Inside a gate valve's rubber-covered wedge, a stiff core takes the stem nut's force and backs the sealing rubber. Heights are from the bore axis, with the valve shut.

- Finished wedge, outside the rubber: faces sloped 5° each, 35.2 mm apart at −40; width 101; top at +75, 38 × 44; sole radius 42.5. Round the stem it may be 38 mm thick where the faces are closer.
- Rubber, cured on: 3 mm on faces, sides and top, 10 under the sole, 2 round the stem and in the guide grooves. It is cured with the nut in place, and fills what the nut leaves open of its seat in the core.
- Guide grooves in the rubber: 12 mm wide, floors 85 apart.
- Stem: passes upright through it in a 22 mm rubber-lined hole.
- Nut: a block 30 × 30 × 24 high, underside at +42; it must not turn or rattle.
- Loads: nut pushes down with 13 kN, pulls up with about 4 kN; water pushes 8 kN sideways.
- 2,000 a year.

The core is the finished wedge drawn in by the rubber's thickness: 95 mm wide, its top at +72 and its underside at a radius of 32.5 mm. Ductile iron is stiff and tough enough for the nut's force, and sand casting with cores gives the slopes, grooves and stem hole. Phosphating gives the rubber a surface to grip.

The stem hole is 26 mm, which leaves room for its lining. Near the bottom the sloping faces alone would leave about 2 mm of iron beside it, so a round boss of 34 mm keeps the wall at 4 mm.

The nut's pocket runs straight through along the pipe, so a broach can finish it and the nut slides in. At 30.1 × 24.05 mm it holds the square nut without noticeable play across the pipe and up and down; along the pipe the rubber at both ends holds it. The nut bears on 30 × 30 − π/4 × 26² = 369 mm², so 13 kN gives 35 MPa. Above it, 6 mm of iron takes the opening pull.

The model, in OpenSCAD:

```openscad
// Wedge core.

$fn = 96;

BORE = 80;
ROOM = [25, 29.5, 52, 5];
SEAT_HALF = 17;
SEAT_ANGLE = 5;
SEAT_FLOOR = [[20, -32.5], [ROOM[2], -12.5]];
RAIL_W = 10;
RAIL_Y = 44;
RUN = 0.05;
RUBBER_T = 3;
SQUEEZE = 0.6;
SOLE_T = 10;
SOLE_SQUEEZE = 2.5;  // the thick sole is tight over the last 1.5 of the stroke
WEDGE_TOP = 75;
WEDGE_HEAD = [19, 22];
CORE_HOLE = 26;
NUT_SIZE = [30, 30, 24];
NUT_Z = 42;
NUT_POCKET = [NUT_SIZE[1] + 0.1, NUT_SIZE[2] + RUN];
DRAFT = 1;
ARC_STEPS = 16;

// A whole outline from its right half.
function mirrored(half) =
    concat(half, [for (i = [len(half) - 1 : -1 : 0]) [-half[i].x, half[i].y]]);

function normal(a) = [cos(a), sin(a)];

// Direction of the outward normal of an edge in a counterclockwise outline.
function edge_angle(p, q) = atan2(p.x - q.x, q.y - p.y);

// One corner of an outline, rounded by r, with its edges moved inwards by d.
function corner(p, a, turn, r, d) =
    let (mitre = (normal(a) + normal(a + turn)) / (1 + cos(turn)), s = sign(turn))
    r == 0
        ? [p - d * mitre]
        : [for (i = [0 : ARC_STEPS])
            p - s * r * mitre + (s * r - d) * normal(a + turn * i / ARC_STEPS)];

// The outline moved inwards by d; the corners above the middle are rounded by r.
function section(outline, r, d) =
    let (n = len(outline))
    [for (i = [0 : n - 1])
        let (
            p = outline[i],
            a = edge_angle(outline[(i + n - 1) % n], p),
            b = edge_angle(p, outline[(i + 1) % n]),
            turn = (b - a + 540) % 360 - 180
        )
        each corner(p, a, turn, p.y > 0 ? r : 0, d)];

// Extrudes a YZ outline both ways from the middle; it narrows on its way by the draft.
module drafted(outline, r, height) {
    rings = [for (x = [-height, 0, height]) section(outline, r, abs(x) * tan(DRAFT))];
    n = len(rings[0]);
    polyhedron(
        points = [for (k = [0 : 2]) for (p = rings[k]) [(k - 1) * height, p.x, p.y]],
        faces = concat(
            [[for (i = [0 : n - 1]) i]],
            [[for (i = [n - 1 : -1 : 0]) 2 * n + i]],
            [for (k = [0, 1]) for (i = [0 : n - 1])
                let (j = (i + 1) % n)
                each [
                    [k * n + j, k * n + i, (k + 1) * n + i],
                    [k * n + j, (k + 1) * n + i, (k + 1) * n + j]
                ]]
        ),
        convexity = 4
    );
}

// A disc across the bore that narrows both ways from the middle by the draft.
module drafted_disc(r, height) {
    end = r - height * tan(DRAFT);
    rotate([0, 90, 0])
        rotate_extrude($fn = 192)
            polygon([[0, -height], [end, -height], [r, 0], [end, height], [0, height]]);
}

function seat_half(z) = SEAT_HALF + (z + BORE / 2) * tan(SEAT_ANGLE);

// The core of the wedge at its stop, about the middle of the bore.
module wedge_form(inset) {
    grow = SQUEEZE - inset;
    sole = SOLE_SQUEEZE - SOLE_T;
    side = ROOM[2] - 1.5 - inset;
    low = SEAT_FLOOR[0];
    high = SEAT_FLOOR[1];
    slope = (high.y - low.y) / (high.x - low.x);
    flank = [for (y = [low.x, side])
        [y, low.y + (y - low.x) * slope - sole * norm([1, slope])]];
    top = WEDGE_TOP - inset;
    band = BORE / 2 + 6 - inset;
    head = WEDGE_HEAD[0] - inset * 2 / 3;
    outline = mirrored(concat(flank,
        [[side, 20], [37 - inset, band - 4], [WEDGE_HEAD[1] - inset, top]]));
    faces = [for (z = [-BORE, band]) [seat_half(z) + grow, z]];

    intersection() {
        union() {
            rotate([90, 0, 0])
                linear_extrude(120, center = true)
                    polygon(mirrored(concat(faces, [[head, band + 6], [head, top + 1]])));
            // keeps the wall round the stem's hole
            translate([0, 0, -BORE])
                cylinder(h = BORE, r = head, $fn = 192);
        }
        union() {
            drafted(outline, 8 - inset, 30);
            drafted_disc(BORE / 2 + sole, 30);
        }
    }
}

module guide_grooves(inset) {
    for (side = [1, -1])
        translate([0, side * (RAIL_Y - 1.5 - inset * 2 / 3 + 15), 0])
            cube([RAIL_W + 2 + inset * 4 / 3, 30, 80], center = true);
}

module nut_pocket(length) {
    translate([-length / 2, -NUT_POCKET[0] / 2, NUT_Z])
        cube([length, NUT_POCKET[0], NUT_POCKET[1]]);
}

module core_hole() {
    translate([0, 0, -55])
        cylinder(h = WEDGE_TOP + 20 + 55, d = CORE_HOLE);
}

difference() {
    wedge_form(RUBBER_T);
    core_hole();
    nut_pocket(60);
    guide_grooves(RUBBER_T);
}
```
